A laser scanner's turret sticks out through the lid of a home robot and needs a fixed enclosure that its infrared beam can cross all round. Your part is the lower piece of it; a cap closes the top.

Datum: turret axis, z from the floor; x points to the robot's left, y to its rear.

- Turret: 62 across, top at z 106.5, 10 turns a second. Its optics see from z 98 to 105.
- Lid: a round well, 92.6 across at its floor (z 92) and 93 at the lid's face (z 97). The well's floor is 2 thick, with a 66 hole for the turret and three 2.4 holes on a radius of 39, 120° apart, the first 60° from x toward y. It also has a slot for the circuit board's plug, 6.5 along x and 3.6 along y, with its middle at x 0, y 38.4.
- Cap: skirt from z 105.5 up, bore 85.04.
- Ring-shaped circuit board inside the cap: 66.5 to 84.4 across, underside at z 107.8. Its plug, 6 × 3.2, must pass down through your part behind the turret. The plug's lead crosses the beam there, where the robot's docking pin hides the view anyway.

Someone may tread on the cap with 700 N. We need 3,000 a year.

Posts would blind the scanner, so a continuous wall carries the cap. It is moulded in black polycarbonate that passes infrared, and its faces are polished.

The wall is 85 across and 1.7 thick at the foot, and ends at z 107.8, where the ring board rests on it. The cap is bonded round its top. At the top it is 1.4 thick, about 366 mm² in section, so 700 N spread evenly gives 1.9 MPa. A heel on one edge gives several times that, which polycarbonate still bears.

The foot is a ring 2 thick in the lid's well. Its rim, 92 across, rises flush with the lid. Three bosses take thread-forming screws from below. They end at z 97.5, just under the optics' view.

The groove between wall and rim has a round bottom, since a sharp corner in polycarbonate starts cracks. A slot of 6.5 × 3.6 behind the turret lets the plug through.

The model, in CadQuery:

```python
"""Lidar base. The flush ring and the dark wall of the lidar's slot. The wall passes infrared and alone carries the cap, so no post stands in the scan plane."""

from math import cos, radians, sin, tan
import cadquery as cq

DECK_Z = 97
COVE_R = 0.9  # the inside corners of thin mouldings
LIDAR_BASE_D = 92
SLOT_R = 42.5
SLOT_T = 1.7
BASE_SCREWS, BASE_BOSS_D = [(39 * cos(radians(a)), 39 * sin(radians(a))) for a in (60, 180, 300)], 5  # their bosses end below the scan plane
RING_BOARD_Z = 107.8
RING_PLUG = (6.5, 3.6)
RING_PLUG_Y = SLOT_R - SLOT_T - 0.6 - RING_PLUG[1] / 2
WELL_Z = 92
TURRET_HOLE_D = 66
PILOT_22 = 1.75


def slope(angle):
    return tan(radians(angle))


def pegs(points, d, z0, z1, draft):
    """Round bosses or holes that are d across at z0 and narrow by their draft toward z1."""
    high = z1 - z0
    cone = cq.Solid.makeCone(d / 2, d / 2 - high * slope(draft), high)
    return cq.Workplane("XY", origin=(0, 0, z0)).pushPoints(points).eachpoint(lambda loc: cone.moved(loc))


def turned(points):
    """The solid that an outline of (radius, z) sweeps about Z."""
    return cq.Workplane("XZ").polyline(points).close().revolve(360, (0, 0, 0), (0, 1, 0))


def circles(body, z):
    """The round edges at height z, from the smallest to the largest."""
    return body.edges("%CIRCLE").filter(lambda e: abs(e.Center().z - z) < 0.01).sort(lambda e: e.radius())


r, floor = LIDAR_BASE_D / 2, WELL_Z + 2
base = turned([(TURRET_HOLE_D / 2, WELL_Z), (r - 0.2, WELL_Z), (r, DECK_Z), (r - 2, DECK_Z), (r - 2.3, floor), (TURRET_HOLE_D / 2, floor)])
base = base.faces(">Z").edges().fillet(0.4)
base = base.union(turned([(SLOT_R - SLOT_T, floor), (SLOT_R, floor), (SLOT_R - 0.15, RING_BOARD_Z), (SLOT_R - SLOT_T + 0.15, RING_BOARD_Z)]))
base = circles(base, floor)[-2:].fillet(0.55)  # the groove round the wall has a round bottom
base = circles(base, floor)[1].fillet(COVE_R)
base = base.union(pegs(BASE_SCREWS, BASE_BOSS_D, floor, DECK_Z + 0.5, 1))
base = base.cut(pegs(BASE_SCREWS, PILOT_22 + 0.05, WELL_Z, DECK_Z + 0.5, 0.55))
plug = cq.Workplane("XY", origin=(0, RING_PLUG_Y, floor)).box(*RING_PLUG, 4).edges("|Z").fillet(0.8)

result = base.cut(plug)
```
